A drag chain 120 wide and 50 high follows a gantry along a machine's side at up to 80 m/min, and needs a bed to lie on for 3,500 mm either way from the machine's middle, 240 lengths a year if each covers one half. Taking the side panel's outer face, the machine's middle and the floor as datum, the chain's centreline is 85 mm out and its underside 337 high; its fixed end is held by two M5 screws, 30 apart across the chain, 178 mm behind the middle. M5 threads behind the panel lie 368 high at 100, 1,200, 2,300 and 3,400 mm either way, and can be 5 mm off along the machine. The empty chain weighs 7.1 kg, and its long upper run may sag onto the rear half.

A channel folded from 2 mm DC01 carries the chain and guides it with one section. It is 170 mm wide outside and 50 high, so the chain has 23 mm free on each side. The inner wall lies flat on the side panel and takes the screws directly, without separate brackets. Its four holes are slots that absorb the 5 mm scatter of the threads.

Two lengths of 3,499 mm meet at the middle with a 1 mm gap. The thread positions are symmetrical within each half, so one part fits both. It always has the two holes for the chain's fixed end, but only the rear tray gets clinch nuts in them; 2 mm of sheet would hold only 2.5 turns of an M5 thread.

Laser-cutting and two long bends need no tool of their own. The tray is powder coated with its nuts masked.

CAD program (build123d, mm):

```python
"""Y chain tray, drawn in the rear half's place.

x runs outward from the machine's centre plane, with the side panel's outer face at 1465; y runs to the rear from the machine's middle, z up from the floor.
"""

from build123d import *

RIGHT = (1, 0, 0)
REAR = (0, 1, 0)
UP = (0, 0, 1)
DOWN = (0, 0, -1)
ON_BASE = (Align.CENTER, Align.CENTER, Align.MIN)
SHEET = 2
CHANNEL_BEND = 4
COVER_HOLE, WELD_SCATTER = 6.5, 5  # M5, with room for the scatter of bends; slots take that of the welds along the bed, either way
CLINCH_HOLE = 6.4
GANTRY_Y = -2400
SKIN_X = 1465
BRACKET_Y = (100, 1200, 2300, 3400)
BRACKET_SCREW_Z = (368, 600)
Y_TRAY, Y_TRAY_LONG = [(SKIN_X, 385), (SKIN_X, 335), (1635, 335), (1635, 385)], 3500
Y_CHAIN = (120, 50, 200, 70, 2870, 490)
CHAIN_SCREWS = 30
CHAIN_SCREW_IN = 12
Y_BEND = (1550, -280, Y_TRAY[1][1] + SHEET + Y_CHAIN[1] / 2 + Y_CHAIN[2])


def span(pair):
    return abs(pair[1] - pair[0])


def about(size, middle=0):
    return middle - size / 2, middle + size / 2


def facing(points, way, frame=Location()):
    """Places at the points, each with its z along way."""
    return [frame * Plane(p, x_dir=REAR if way[0] else RIGHT, z_dir=way).location for p in points]


def boss(points, way, d, long, mode=Mode.ADD):
    with Locations(*facing(points, way)):
        Cylinder(d / 2, long, align=ON_BASE, mode=mode)


def drill(points, way, d, deep):
    boss(points, way, d, deep, Mode.SUBTRACT)


def slot(points, way, deep):
    """Cover holes that are drawn out along the bed."""
    with BuildSketch(*[Plane(p, x_dir=REAR, z_dir=way) for p in points]) as slots:
        SlotCenterToCenter(2 * WELD_SCATTER, COVER_HOLE)
    extrude(slots.sketch, deep, dir=way, mode=Mode.SUBTRACT)


def outline(points):
    with BuildSketch() as sketch:
        with BuildLine():
            Polyline(*points, close=True)
        make_face()
    return sketch.sketch


def along_y(sketch, y, mode=Mode.ADD):
    """Extrudes an (x, z) sketch over the pair y."""
    extrude(Plane.XZ.offset(-min(y)) * sketch, span(y), dir=REAR, mode=mode)


def inset(points, by):
    """The open polyline that runs parallel to the points, on their left."""
    points = [Vector(p) for p in points]
    lefts = [Vector(UP).cross(b - a).normalized() for a, b in zip(points, points[1:])]
    moved = [p + (a + b) * (by / (1 + a.dot(b))) for p, a, b in zip(points, [lefts[0], *lefts], [*lefts, lefts[-1]])]
    return [(p.X, p.Y) for p in moved]


def folded(points, thick=SHEET, radius=None):
    """Section of a folded sheet that lies on the left of its mould line; the inside radius is one thickness unless another is given."""
    radius, other = radius or thick, inset(points, thick)
    with BuildSketch() as section:
        add(outline([*points, *other[::-1]]))
        for a, b, c, twin in zip(points, points[1:], points[2:], other[1:]):
            turns_left = (Vector(b) - Vector(a)).cross(Vector(c) - Vector(b)).Z > 0
            inside, outside = (twin, b) if turns_left else (b, twin)
            fillet(section.vertices().sort_by_distance((*inside, 0))[0], radius)
            fillet(section.vertices().sort_by_distance((*outside, 0))[0], radius + thick)
    return section.sketch


GANTRY = Pos(0, GANTRY_Y)
Y_CHAIN_AT = Plane(Y_BEND, x_dir=REAR, z_dir=RIGHT).location


def placed(frame, points):
    return [tuple((frame * Pos(*p)).position) for p in points]


def chain_holes(chain, frame, moving, lift=0):
    """Where a chain's end bracket is screwed down, lift above the face that it lies on."""
    _, high, radius, _, fixed_run, moving_run = chain
    run, level = (moving_run, radius) if moving else (fixed_run, -radius)
    return placed(frame, [(run - CHAIN_SCREW_IN, level - high / 2 + lift, z) for z in about(CHAIN_SCREWS)])


with BuildPart() as tray:
    along_y(folded(Y_TRAY, radius=CHANNEL_BEND), (0.5, Y_TRAY_LONG - 0.5))
    slot([(SKIN_X, y, BRACKET_SCREW_Z[0]) for y in BRACKET_Y], RIGHT, SHEET)
    drill(chain_holes(Y_CHAIN, GANTRY * Y_CHAIN_AT, False), DOWN, CLINCH_HOLE, SHEET)

result = tray.part
```
